- Stands between a drone's landing skid and the ground, and keeps the tube from wearing.
- The skid is a straight 32 mm tube here, with its centre 22 mm above the ground.
- An M4 bolt crosses the tube level through its centre. Screws up to 50 mm long are stocked.
- It must go on and off without taking the skid apart, as feet wear out.
- Load: 600 N in a hard landing.
- Mud, stones, sunlight, farm chemicals, 0 to 40 °C.
- Quantity: 4,000 a year.

A foot that slides along the tube could be changed only with the skid off. This one is a U that is pushed on from below and held by the cross bolt.

The section is the same all along, so it is extruded in EPDM, which stands up to sun and weather, then cut to 46 mm and drilled 4.5 mm. No mould is needed.

Under the tube lie 6 mm of rubber. The sides are 5 mm thick and rise 9 mm above the tube's centre, so the bolt has rubber all round it. Overall width is 42 mm, which leaves room for a nut on a 50 mm screw. The base narrows to 26 mm. With its rounded corners it puts about 1,060 mm² on the ground, so 600 N presses with roughly 0.6 MPa.

CAD program (FreeCAD, mm):

```python
"""Foot."""

import FreeCAD as App
import Part
from FreeCAD import Vector

SKID_D = 32
SKID_Z = 22
FOOT_L = 46
FOOT_HALF = 21
X = Vector(1, 0, 0)


def both_sides(half):
    """Points and their mirror images in x, in the order of an outline."""
    return [*half, *((-x, y) for x, y in half[::-1] if x)]


def foot_profile():
    r = SKID_D / 2
    y = -FOOT_L / 2
    points = both_sides([(r, 0), (r, 9), (FOOT_HALF, 9), (FOOT_HALF, -11), (13, -SKID_Z)])
    sides = Part.makePolygon([Vector(x, y, z) for x, z in points])
    seat = Part.Arc(Vector(-r, y, 0), Vector(0, y, -r), Vector(r, y, 0)).toShape()
    return Part.Face(Part.Wire(sides.Edges + [seat]))


foot = foot_profile().extrude(Vector(0, FOOT_L, 0))

# Outer corners, along the length of the foot
corners = [
    e for e in foot.Edges
    if abs(e.CenterOfMass.y) < 0.01
    and (abs(e.CenterOfMass.x) > SKID_D / 2 + 1 or e.CenterOfMass.z < -SKID_D / 2 - 1)
]
foot = foot.makeFillet(3, corners)

foot = foot.cut(Part.makeCylinder(4.5 / 2, 2 * FOOT_HALF + 1, Vector(FOOT_HALF, 0, 0), -X))

result = foot
Part.show(result)
```
